This is the core of a small robot's drive wheel. A polyurethane tyre, 66 outside, 16 wide and 4 thick, is moulded onto it afterwards and must not creep round under torque.

The wheel bolts to a metal flange. Taking the flange's seat as zero, a spigot of 11.9 stands 2 outward, and three M3 threads lie on a 32 circle. The flange is a disc of 39 diameter that extends 7 inward. The tyre's middle plane must lie 1.5 outward of the seat.

Loads are 0.5 N m of torque either way and about 120 N on the tyre when somebody leans on that side of the robot. It runs at 590 rpm in dust, between -20 and 55 °C. Left and right wheels should be interchangeable, and a workshop hand should not be able to fit one wrongly. We need 4,000 a year.

A wheel that is the same on both faces can't be fitted the wrong way round. With the tyre's middle 1.5 from the seat, that calls for a central web 3 thick.

I mould it in glass-filled nylon. The rim is 58 across and 2.5 thick. Twelve ribs on each face, 1.5 thick, stiffen it; they begin at a radius of 21, clear of the 39 mm flange.

Twelve lugs on the rim, 1.5 high and 7 long, key the tyre, so torque doesn't depend on the bond alone. At the rim 0.5 N m is 17 N, shared among them. Their tops are flat, so they leave 2.5 mm of polyurethane over their middle and 2.3 over their ends.

The tool parts through the web and lugs and pulls straight both ways, with 1 degree of draft on rim and ribs. The lugs, the bore and the screw holes have none, but they reach no more than 1.5 from the parting plane. Its gate sits on a lug, where the tyre covers the mark. The 12 mm bore is chamfered on both sides to find the spigot.

The model, in CadQuery:

```python
"""Wheel hub. Alike on both faces, so that it fits either way round."""

import math
import cadquery as cq

draft = 1
m3_clear = 3.4
wheel_d = 66
wheel_w = 16
tread_t = 4
tread_keys, tread_key_h, tread_key_l = 12, 1.5, 7  # lugs on the hub's rim
hub_wall, hub_web, hub_ribs, hub_rib_t = 2.5, 3, 12, 1.5
flange_d = 39
spigot_d = 12
wheel_bolt_circle, wheel_bolt_angles = 32, (30, 150, 270)


def tan(degrees):
    return math.tan(math.radians(degrees))


wheel_bolts = [(wheel_bolt_circle / 2 * math.cos(math.radians(a)), wheel_bolt_circle / 2 * math.sin(math.radians(a))) for a in wheel_bolt_angles]

hub_r = wheel_d / 2 - tread_t
inner_r, rib_r = hub_r - hub_wall, flange_d / 2 + 1.5

# rim, web and chamfered bore; z = 0 is the middle of the tread
pocket_r = inner_r + (wheel_w - hub_web) / 2 * tan(draft)
upper = [
    (spigot_d / 2, hub_web / 2 - 0.5),
    (spigot_d / 2 + 0.5, hub_web / 2),
    (inner_r, hub_web / 2),
    (pocket_r, wheel_w / 2),
    (hub_r, wheel_w / 2),
]
lower = [(r, -z) for r, z in reversed(upper)]
hub = (
    cq.Workplane("XZ")
    .polyline(upper + [(hub_r + wheel_w / 2 * tan(draft), 0)] + lower)
    .close()
    .revolve(360, (0, 0), (0, 1))
)

# lugs that key the tread
lugs = (
    cq.Workplane("XY")
    .polarArray(hub_r, 0, 360, tread_keys)
    .box(2 * tread_key_h, tread_key_l, hub_wall)
)

# ribs, narrowest at their tops
rib_h = wheel_w / 2 - 1.5
rib_l = inner_r + 1 - rib_r
spread = 2 * rib_h * tan(draft)
ribs = (
    cq.Workplane("XY")
    .polarArray(rib_r + rib_l / 2, 0, 360, hub_ribs)
    .rect(rib_l + spread, hub_rib_t + spread)
    .extrude(rib_h, both=True, taper=draft)
)

bolt_holes = (
    cq.Workplane("XY")
    .pushPoints(wheel_bolts)
    .circle(m3_clear / 2)
    .extrude(hub_web, both=True)
)

result = hub.union(lugs).union(ribs).cut(bolt_holes)
```
